The deck is the visible work surface round a turning vial tray. For cleaning it must come off forward, with everything behind the tray left in place. 400 a year; wiped with water and dilute solvent.

Datum: cabinet centreline, 14 in front of the base, height from the base's underside.
- Tray: radius 126 about y 149, between heights 122 and 134. It lifts out in eight segments; what stays of it ends at 123.7.
- Foam ring, radius 130.5 to 134.5 on the same axis, seals under the deck at 125.
- Two pillars at x ±98, y 50, tops at 120.5, tapped M3.
- Bulkhead face at y 348, with slots 18 x 3.5 at x -40, 46 and 88, height 126.5.
- Standing in place: a wash port (x -5 to 13, from y 287), a sump (x -118 to -62, from y 316, top at 128) and an 8 mm hose at x 108, y 336.
- Base rim at x ±130, with rubber pads out to ±137.
- Side panels are flush at x ±140; the right one starts at y 231 and reaches in to x 130.5.

Removal decides the shape. The tray stands up through the deck, so its segments are lifted out first. Wash port, sump and hose each get a notch that is open to the rear, so the deck slides off them forward. Three tongues, 16 wide, enter the bulkhead's slots and carry the rear edge. Only two screws hold the front.

A shallow box with a big hole, notches, bosses and soft edges would take many folds and welds in steel. At 400 a year one mould pays, so it is injection moulded in ABS with 3 mm walls and 0.6° draft.

The tray opening is 256 across, which gives the turning tray 2 mm all round and still covers the foam ring. The top lies at 128, so its underside meets the foam at 125. A ring cut to 125 would only touch it, and any tolerance would open a gap, so the foam's designer is asked to cut the ring 1 higher, to 126, and to bevel its inner top edge by 1. The deck then squeezes it by 1, and still by 0.75 if the tongues rise the 0.25 that their slots allow. When the deck goes back on, its front is held up by about 2 until the tongues are home, so that it doesn't roll the foam over there. At the ring's rear it can't rise by 1, as the tray's label reader hangs only 0.5 above the deck; there the bevel lets the deck's edge slide over the foam. The skirt hangs to 37, over the base's rim, and its inner faces meet the rubber pads.

Short bosses reach down to the pillars, and the screw heads sit 5 below the surface in 6.5 mm recesses that can be capped. The right rear corner is cut away for the side panel.

CAD program (FreeCAD, mm):

```python
"""Deck. With the segments and its two screws out it slides off forward: every opening behind the tray is open to the rear."""

import math
import FreeCAD as App
import Part
from FreeCAD import Vector

UP = Vector(0, 0, 1)
DOWN = Vector(0, 0, -1)
CLEARANCE = {2: 2.4, 2.2: 2.7, 2.5: 2.9, 2.9: 3.3, 3: 3.4, 4: 4.5, 6: 6.6}

HALF = 140
CHASSIS = 2
BASE_HALF = 130
WALL_Y = 348
WALL_BACK = WALL_Y + CHASSIS
BAY_Y = 231
WALL, DRAFT, EDGE_R, INSIDE_R = 3, 0.6, 2.5, 0.75
DECK_LOW, DECK_TOP, DECK_END, DECK_OPENING = 37, 128, 344.5, 128
PILLARS = [(-98, 50), (98, 50)]
TONGUES, TONGUE_W = (-40, 46, 88), 16  # carry the deck's rear in the bulkhead
PILLAR_TOP, CAP_SEAT, CAP_D = 120.5, 123, 6.5
TRAY_Y = 149
NEEDLE_X = 4
WASH_W = 18
WASH_FRONT = 287
SYRINGE_X = -90
LEAK_AT = (108, 336)
SUMP_HALF = 28
SUMP_FRONT = 316
SCREW_D, SCREW_LENGTH = 3, 10


def block(x0, x1, y0, y1, z0, z1):
    return Part.makeBox(x1 - x0, y1 - y0, z1 - z0, Vector(x0, y0, z0))


def rounded_block(x0, x1, y0, y1, z0, z1, r, round_y):
    """A block with its two upright edges at round_y rounded."""
    body = block(x0, x1, y0, y1, z0, z1)
    edges = [e for e in body.Edges
             if abs(e.CenterOfMass.y - round_y) < 0.01 and abs(e.CenterOfMass.z - (z0 + z1) / 2) < 0.01]
    return body.makeFillet(r, edges)


def slope(height, angle=DRAFT):
    return height * math.tan(math.radians(angle))


def drafted_block(x0, x1, y0, y1, height):
    """A block standing on DECK_LOW, its four sides leaning in by the draft."""
    s = slope(height)
    # a wedge narrows along its own Y, which is then turned up to Z
    wedge = Part.makeWedge(x0, 0, -y1, -y1 + s, x0 + s, x1, height, -y0, -y0 - s, x1 - s)
    return wedge.rotated(Vector(0, 0, 0), Vector(1, 0, 0), 90).translated(Vector(0, 0, DECK_LOW))


def deck_skin(inset):
    """The deck's outer body, or the room inside it. It runs on past the open rear."""
    skin = drafted_block(inset - HALF, HALF - inset, inset, DECK_END + 20, DECK_TOP - DECK_LOW - inset)
    edges = [e for e in skin.Edges if e.CenterOfMass.z > DECK_LOW + 1 and e.CenterOfMass.y < DECK_END]
    return skin.makeFillet(INSIDE_R if inset else EDGE_R, edges)


under = DECK_TOP - WALL


def deck_rear():
    """What the bulkhead and the right side panel take from the deck."""
    x, y = BASE_HALF - 1, BAY_Y - 0.2 - slope(DECK_TOP - DECK_LOW)
    height = DECK_TOP - DECK_LOW
    side = drafted_block(x, HALF + 50, y, DECK_END + 50, height)
    rear = drafted_block(-HALF - 50, HALF + 50, DECK_END - 1, DECK_END + 50, height)
    corner = block(x, x + 2, DECK_END - 1, DECK_END + 1, under - 1, DECK_TOP + 1)
    return [side, rear, corner]


deck = deck_skin(0).cut(deck_skin(WALL))
for room in deck_rear():
    deck = deck.cut(room)

# the top's rear right corner is rounded, widening with the draft
corner = Part.makeCone(slope(under - DECK_LOW), slope(DECK_TOP - DECK_LOW), WALL,
                       Vector(BASE_HALF - 1, DECK_END - 1, under), UP, 90)
deck = deck.fuse(corner).removeSplitter()

for x in TONGUES:
    deck = deck.fuse(rounded_block(x - TONGUE_W / 2, x + TONGUE_W / 2, DECK_END - 3, WALL_BACK + 4,
                                   under, DECK_TOP, 3, WALL_BACK + 4))
deck = deck.removeSplitter()

deck = deck.cut(Part.makeCylinder(DECK_OPENING, WALL, Vector(0, TRAY_Y, under)))
deck = deck.cut(block(NEEDLE_X - WASH_W / 2 - 0.5, NEEDLE_X + WASH_W / 2 + 0.5, WASH_FRONT - 0.5, WALL_Y, under, DECK_TOP))
for x, half, front, r in ((SYRINGE_X, SUMP_HALF + 0.4, SUMP_FRONT - 0.4, 4.4), (LEAK_AT[0], 6, LEAK_AT[1] - 10, 5)):  # for the sump and the leak hose
    deck = deck.cut(rounded_block(x - half, x + half, front, WALL_Y, under, DECK_TOP, r, front))

for x, y in PILLARS:
    deck = deck.fuse(Part.makeCone(11.5 / 2, 11 / 2, under - PILLAR_TOP, Vector(x, y, under), DOWN))
deck = deck.removeSplitter()
for x, y in PILLARS:
    deck = deck.cut(Part.makeCone((CAP_D - 0.1) / 2, CAP_D / 2, DECK_TOP - CAP_SEAT, Vector(x, y, CAP_SEAT), UP))
    deck = deck.cut(Part.makeCylinder(CLEARANCE[SCREW_D] / 2, SCREW_LENGTH, Vector(x, y, CAP_SEAT), DOWN))

result = deck.removeSplitter()
Part.show(result)
```
